Design the turning cup of a hub motor: it carries the magnets round a standing stator and drives a sun gear. Positions run along the axle, outboard positive.

Two 17 x 30 x 7 bearings sit side by side on the axle from -3 to +11. The magnet ring, 116.9 across with its own steel back, is bonded in from -35 to -11. The sun's flange, 46 across, seats at +13; its 29.94 spigot reaches in to +11, and three M4 screws hold it on a 38 circle. A brake's flat leaf spring lies on the inner face at -4, held by three M3 screws on the same circle, 60° from the M4s. Its rivet heads, 5 across and 1 high, face the cup in line with the M4s.

The stator's windings end at -6.5. A hub with a 128 bore turns round the cup the other way. Torque is 3.4 N m, 6 at peak, at 1,085 rpm. Forty a year.

The magnet ring brings its own steel, so the cup need not carry flux and can be light: aluminium 6061-T6, turned. The magnet seat is cut from one side, the bearing seat from the other in soft jaws.

The bearing seat is 29.98, tight because the outer rings turn. It is 16 deep: 14 for the bearings and 2 for the flange's spigot, which holds them against a 1 mm lip.

The web is 4 thick and clears the windings by 2.5. The rim is 123 outside and 117 inside, a 3 mm wall, with 2.5 left to the hub. A step to 111 stops the magnet ring at -11.

The 46 hub leaves 2 mm on either side of the M4 threads. The M3 threads enter the same hub from the other face. Pockets 6 wide and 1.5 deep clear the rivet heads. Three 12 mm holes pierce the web.

The model, in CadQuery:

```python
"""Rotor cup."""

import math
import cadquery as cq

PITCH = {3: 0.5, 4: 0.7, 5: 0.8, 6: 1, 8: 1.25}
TIGHT = 0.02
MAGNET_Z = -35
ROTOR_Z = -3
SUN_Z = 13
SUN_PCD = 38
WEB_Z = ROTOR_Z - 1


def polar(radius, angle):
    return radius * math.cos(math.radians(angle)), radius * math.sin(math.radians(angle))


def ring_of(pcd, count, start=0):
    return [polar(pcd / 2, start + 360 * k / count) for k in range(count)]


def bore(d, z0, z1, at):
    return cq.Workplane("XY", origin=(0, 0, z0)).pushPoints(at).circle(d / 2).extrude(z1 - z0)


def tapped(size, mouth, end, at):
    """Blind threads, with the tap drill three pitches deeper."""
    drill_end = end + math.copysign(3 * PITCH[size], end - mouth)
    return bore(size, mouth, end, at).union(bore(size - PITCH[size], end, drill_end, at))


def turned(*profile):
    """A body of revolution about z from (diameter, z) points."""
    points = [(d / 2, z) for d, z in profile]
    return cq.Workplane("XZ").polyline(points).close().revolve(360, (0, 0), (0, 1))


ROTOR_OUTSIDE = [(45, SUN_Z), (46, SUN_Z - 0.5), (46, 0), (115, 0), (123, -4), (123, MAGNET_Z - 1)]
ROTOR_BORE = [(118, MAGNET_Z - 1), (117, MAGNET_Z - 0.5), (117, -11), (111, -11), (111, WEB_Z), (26, WEB_Z)]
ROTOR_SEAT = [(31, SUN_Z), (30 - TIGHT, SUN_Z - 0.5), (30 - TIGHT, ROTOR_Z), (26, ROTOR_Z)]
ROTOR_VENTS = ring_of(84, 3, 60)
SUN_SCREWS, LEAF_SCREWS, LEAF_RIVETS = ring_of(SUN_PCD, 3), ring_of(SUN_PCD, 3, 60), ring_of(SUN_PCD, 3)
ROTOR_THREAD, RIVET_RELIEF = 9, (6, 1.5)

cup = (
    turned(*ROTOR_OUTSIDE, *ROTOR_BORE, *ROTOR_SEAT[::-1])
    .cut(tapped(4, SUN_Z, SUN_Z - ROTOR_THREAD, SUN_SCREWS))
    .cut(tapped(3, WEB_Z, WEB_Z + ROTOR_THREAD, LEAF_SCREWS))
    .cut(bore(RIVET_RELIEF[0], WEB_Z, WEB_Z + RIVET_RELIEF[1], LEAF_RIVETS))
    .cut(bore(12, WEB_Z, 0, ROTOR_VENTS))
)

result = cup
```
